Ten of these carry a 550 kg tracked robot on its rubber tracks, so 600 are needed a year. Measure from the wheel's middle plane.

- Two rubber tyres, each 26 mm wide with a 156 mm bore and 170 mm outside, run on the track. Their outer faces lie at ±54 mm.
- Between them pass the track's guide horns, which fill ±26 mm and reach 25 mm inward from the tread.
- The wheel turns on two sealed 6205 bearings (25 × 52 × 15 mm). Their outer faces lie at ±41 mm, and a 52 mm spacer separates the inner rings.
- A damper takes the room inboard of −56 mm.
- Load: up to 2.8 kN when the suspension reaches its stop.
- Mud, water and grit all the time.

Both tyres and both bearings must run true to each other, so the wheel is one piece, turned from 6061-T6 and powder-coated. One piece also leaves no joint for grit to work loose.

Two rims, 156 mm across and 7 mm thick, carry the tyres. The groove between them is 56 mm wide, 2 mm clear of the horns on each side, and goes down to a 64 mm hub. Webs 13 mm thick join hub and rims right beside the bearings, so wheel load passes almost straight into them.

Bearing seats are 15 mm deep and slightly under 52 mm for a press fit. A 46 mm bore between them leaves shoulders exactly 52 mm apart, to match the spacer. Six 32 mm holes through both webs save about 0.34 kg a wheel.

The part in CadQuery (millimetres):

```python
"""Road wheel."""

import cadquery as cq

TIGHT = 0.015
RIM_D = 156
WHEEL_W = 108
TYRE_W = 26
DISH_D = 142
HUB_D = 64
HUB_W = 82
WHEEL_HOLES, WHEEL_HOLE_D, WHEEL_HOLE_PCD = 6, 32, 102
BRG_OD = 52
BRG_W = 15
BRG_SHOULDER = 46


def groove(d, root, start, end):
    return [(d, start), (root, start), (root, end), (d, end)]


def twin_rims(d, hub_d, edge):
    """A wheel that runs on the track's lands, outside its horns, with a seat for a 6205 at each end of its hub."""
    half, seat, dish = HUB_W / 2, BRG_OD - TIGHT, d - RIM_D + DISH_D
    section = [
        (dish, -half), (dish, -WHEEL_W / 2), (d, -WHEEL_W / 2),
        *groove(d, hub_d, TYRE_W - WHEEL_W / 2, WHEEL_W / 2 - TYRE_W),
        (d, WHEEL_W / 2), (dish, WHEEL_W / 2), (dish, half), (seat, half),
        *groove(seat, BRG_SHOULDER, half - BRG_W, BRG_W - half),
        (seat, -half),
    ]
    return (
        cq.Workplane("XZ")
        .polyline([(diameter / 2, z) for diameter, z in section])
        .close()
        .revolve(360, (0, 0, 0), (0, 1, 0))
        # outer edges of the rims
        .faces(">Z or <Z").edges(cq.selectors.RadiusNthSelector(-1)).chamfer(edge)
        # mouths of the dishes
        .faces(">Z or <Z").edges(cq.selectors.RadiusNthSelector(0)).chamfer(2)
        # mouths of the bearing seats
        .edges("%CIRCLE")
        .filter(lambda e: abs(abs(e.Center().z) - half) < 0.01 and e.radius() < hub_d / 2)
        .chamfer(0.5)
    )


wheel = (
    twin_rims(RIM_D, HUB_D, 0.5)
    .faces(">Z")
    .workplane(origin=(0, 0, 0))
    .polarArray(WHEEL_HOLE_PCD / 2, 0, 360, WHEEL_HOLES)
    .hole(WHEEL_HOLE_D)
)

result = wheel
```
